- Middle gear of a reducer: takes the drive from one pinion at 2:1 and passes it on to the output gear at 2:1.
- It spins on a fixed pin, 2.97 mm, between a post at z = 0 (the datum) and a cover at z = 12.45.
- Driving pinion: 15 teeth, module 0.5, shift +0.3, axis 11.25 mm away, teeth z 3.75 to 8.8.
- Output gear: 30 teeth, module 0.6, shift -0.3, axis 13.5 mm away, teeth z 8.6 to 11.6. Its hub, 10 mm across, goes down to z 5.6.
- A worm, top at z 5.15, ends 4.0 mm from the pin's axis.
- All teeth 20°. Torque up to 0.2 N m on the output gear in a jam, so 0.1 N m on this one.
- 100,000 a year, greased, -20 to 50 °C.

Wheel and pinion turn together, so I make them one piece in sintered steel. At this volume the punches pay, and no joint has to carry the torque. Spur teeth and a stepped outline with no undercut suit pressing. The piece is then hardened, ground in the bore and oiled.

The wheel has 30 teeth, module 0.5, shift -0.3. It is 2.5 mm wide and sits at z 5.6 to 8.1, 0.45 mm above the worm and 0.5 mm below the output teeth. The pinion has 15 teeth, module 0.6, shifted +0.3 against undercut, and is 4.2 mm wide, so it covers the output teeth wherever the gear floats.

Below the wheel a 6.2 mm hub reaches down to the post. It passes the worm's end with 0.9 mm to spare and keeps a 1.6 mm wall round the 3 mm bore. The whole is 12.15 mm long, which leaves 0.15 mm at each end.

CAD program (FreeCAD, mm):

```python
"""Cluster gear. Origin on the pin's axis in the hub's lower end, 0.15 mm above the post; z runs to the cover.

MOTOR_Z and GEARS_Z count from the cover's face instead. WHEEL_W is the width of the worm wheel
on the driving pinion, not of this gear's wheel.
"""

from math import acos, cos, degrees, pi, radians, sin, tan

import FreeCAD as App
import Part
from FreeCAD import Vector

BLEND = 0.5
MOTOR_Z = -10.5
PRESSURE_ANGLE = 20
BACKLASH = 0.03
FINE, COARSE = 0.5, 0.6  # modules: the worm and the first spur stage, the output stage
PINION_TEETH = 15
GEAR_TEETH = 30
SHIFT = 0.3
PIN_BORE = 3
END_PLAY = 0.15
HUB_D = 6.2
WHEEL_W = 3.6
GEARS_Z = MOTOR_Z - WHEEL_W / 2
CLUSTER_L, CLUSTER_GEAR_W, CLUSTER_PINION_W = -END_PLAY - GEARS_Z, 2.5, 4.2
CLUSTER_HUB_L = CLUSTER_L - CLUSTER_GEAR_W - CLUSTER_PINION_W


def polar(radius, angle):
    return Vector(radius * cos(radians(angle)), radius * sin(radians(angle)), 0)


def tip_diameter(module, teeth, shift=0):
    return module * (teeth + 2 + 2 * shift)


def spline(points):
    curve = Part.BSplineCurve()
    curve.interpolate(points)
    return curve.toShape()


def gear_outline(module, teeth, shift=0):
    """Involute teeth with rounded roots; the first tooth lies on +x."""
    alpha, pitch_r = radians(PRESSURE_ANGLE), module * teeth / 2
    base_r, tip_r = pitch_r * cos(alpha), tip_diameter(module, teeth, shift) / 2
    root_r = tip_r - 2.25 * module
    thickness = module * (pi / 2 + 2 * shift * tan(alpha)) - BACKLASH

    def half_tooth(r):
        pressure = acos(min(1, base_r / r))
        return degrees(thickness / (2 * pitch_r) + tan(alpha) - alpha - tan(pressure) + pressure)

    radii = [root_r + module * height for height in (0.25, 0.6, 1, 1.6, 2.25)]
    edges = []
    for n in range(teeth):
        at, step = 360 * n / teeth, 360 / teeth
        rising = [polar(r, at - half_tooth(r)) for r in radii]
        falling = [polar(r, at + half_tooth(r)) for r in reversed(radii)]
        next_rising = polar(radii[0], at + step - half_tooth(radii[0]))
        edges += [
            spline(rising),
            Part.Arc(rising[-1], polar(tip_r, at), falling[0]).toShape(),
            spline(falling),
            Part.Arc(falling[-1], polar(root_r, at + step / 2), next_rising).toShape(),
        ]
    return Part.Wire(edges)


gear = (
    Part.Face(gear_outline(FINE, GEAR_TEETH, -SHIFT))
    .extrude(Vector(0, 0, CLUSTER_GEAR_W))
    .translated(Vector(0, 0, CLUSTER_HUB_L))
)
pinion = (
    Part.Face(gear_outline(COARSE, PINION_TEETH, SHIFT))
    .extrude(Vector(0, 0, CLUSTER_PINION_W))
    .translated(Vector(0, 0, CLUSTER_HUB_L + CLUSTER_GEAR_W))
)

body = Part.makeCylinder(HUB_D / 2, CLUSTER_HUB_L).fuse(gear)
hub_top = Vector(0, 0, CLUSTER_HUB_L)
hub_edge = min(body.Edges, key=lambda edge: edge.CenterOfMass.distanceToPoint(hub_top))
body = body.makeFillet(BLEND, [hub_edge]).fuse(pinion)

result = body.cut(Part.makeCylinder(PIN_BORE / 2, CLUSTER_L))
Part.show(result)
```
